This is the roof of a small camera quadcopter, and the battery pack is strapped on top of it; 6,000 are needed a year. Measured from the middle of the board stack, with the nose toward -y, it rests on eight posts, 3.5 mm across and tapped M2, at (±12.5, -40), (±10, -18.5), (±10, 17.5) and (±8, 64). The pack weighs up to 210 g, is centred at y = 35 and presses down with 8.3 N at full thrust; its 15 mm straps pass under the plate. Two 2.3 mm battery leads rise past the tail at y = 62.6, within 4.5 mm of the centreline, and forward of y = -29 a camera swings up through the plate's level, 9 mm wide there and 20.6 mm at y = -41. Every gram counts.

The pack's load spans the 46.5 mm between the posts at y = 17.5 and 64, which gives a moment of 8.3 x 17.5 x 29 / 46.5 = 91 N mm. I use 1.5 mm 7075-T6 sheet, laser-cut, with windows wherever no load has to pass. At y = 35 two strips of 4.5 mm remain, and the stress there is 91 / 3.4 = 27 MPa, far below yield.

The outline follows the posts. It is 22.6 mm wide along the middle, narrows behind y = 38, and spreads again to the tail posts. The nose is a fork, open between its prongs so that the camera can swing up. A notch in the tail, 7 mm wide at its root and opening rearward, passes the battery leads.

The eight holes are 2.2 mm for M2, and nothing on the plate needs a fit. After the laser its upper and lower outer edges are bevelled by 0.2 mm, all round, and brushed smooth. A bevel on the upper edge alone would fall short: the pack's straps bend round the lower outer edge and the battery leads rise close past it in the notch, and left sharp it could cut into either. Two narrow slots lie behind the nose posts.

The part in build123d (millimetres):

```python
"""Top plate."""

import math
from build123d import *

CLEARANCE = 2.2
PLATE = 1.5
NOSE_POST, FRONT_POST, MIDDLE_POST, TAIL_POST = (12.5, -40), (10, -18.5), (10, 17.5), (8, 64)
TOP_OUTLINE = [(5, -27.5, 2), (8.6, -35, 8), (11.4, -43.8, 1.2), (16.1, -41.2, 1.8), (14, -13.8, 2), (11.3, -11.3, 2), (11.3, 12.8, 2),
               (12.9, 15, 2), (12.9, 20, 2), (11.3, 22.2, 2), (11.3, 38.5, 3), (9.4, 42, 6), (8.7, 55, 10), (11, 64.5, 2), (8.5, 68, 1.8),
               (5.8, 66.6, 1.5), (3.6, 60, 2.8)]
TOP_SIDE_WINDOWS = [
    [(1.2, -12.3, 0.8), (3.9, -12.3, 0.8), (6.2, -19, 2), (11.6, -23.2, 0.8), (11.4, -26.6, 0.8), (1.2, -19.3, 1)],
    [(1.2, -6.8, 0.8), (7.9, -2.4, 0.8), (7.9, -11.6, 0.8), (1.2, -9.3, 0.8)],
    [(2.2, 10, 0.8), (7.5, 6, 0.8), (7.5, 13, 0.8), (6, 15, 1), (6, 20, 1), (7.5, 22, 0.8), (7.5, 27.2, 0.8), (2.2, 27.2, 0.8)],
    [(1.4, 53, 0.8), (5.8, 50.3, 0.8), (6, 54.5, 3), (7.2, 59.8, 0.8), (1.4, 57, 0.8)]]
TOP_MIDDLE_WINDOWS = [
    [(6.8, -0.5, 0.8), (6.8, 3.7, 0.8)],
    [(6.8, 31, 0.8), (6.8, 41, 1.2), (3.6, 39.8, 2), (0, 35.5, 1)],
    [(0, 42, 1), (4, 44, 1), (4, 47.6, 1), (0, 49.6, 1)]]
TAB_SLOT_AT, TAB_SLOT, PLATE_CHAMFER = (11, -30.7), (1.7, 6.2), 0.2


def pair(*points):
    """Each point and its mirror image across x = 0."""
    return [(s * x, y) for x, y in points for s in (1, -1)]


def whole(half):
    """The corners of a symmetric outline from those of its +x half."""
    return [*half, *((-x, *rest) for x, *rest in reversed(half) if x)]


def flipped(corners):
    return [(-x, *rest) for x, *rest in reversed(corners)]


def rounded(corners):
    """A face inside straight lines, with the given radius at each corner."""
    edges, ends = [], []
    for k, (x, y, radius) in enumerate(corners):
        here = Vector(x, y)
        back, on = ((Vector(*corners[j % len(corners)][:2]) - here).normalized() for j in (k - 1, k + 1))
        half = math.radians(back.get_angle(on)) / 2
        run = radius / math.tan(half)
        crown = here + (back + on).normalized() * (radius / math.sin(half) - radius)
        edges.append(Edge.make_three_point_arc(here + back * run, crown, here + on * run))
        ends.append((here + back * run, here + on * run))
    edges += [Edge.make_line(a[1], b[0]) for a, b in zip(ends, ends[1:] + ends[:1])]
    face = Face(Wire(edges))
    return face if face.normal_at().Z > 0 else -face


with BuildPart() as plate:
    with BuildSketch():
        add(rounded(whole(TOP_OUTLINE)))
        for window in TOP_SIDE_WINDOWS:
            add([rounded(window), rounded(flipped(window))], mode=Mode.SUBTRACT)
        add([rounded(whole(window)) for window in TOP_MIDDLE_WINDOWS], mode=Mode.SUBTRACT)
        with Locations(*pair(TAB_SLOT_AT)):
            RectangleRounded(*TAB_SLOT, 0.8, mode=Mode.SUBTRACT)
    extrude(amount=PLATE)
    # Below as well as above, for the straps and the battery leads; brushed smooth afterwards
    chamfer([edge for k in (0, -1) for edge in plate.faces().sort_by(Axis.Z)[k].outer_wire().edges()], PLATE_CHAMFER)
    with Locations(*pair(NOSE_POST, FRONT_POST, MIDDLE_POST, TAIL_POST)):
        Hole(CLEARANCE / 2)

result = plate.part
```
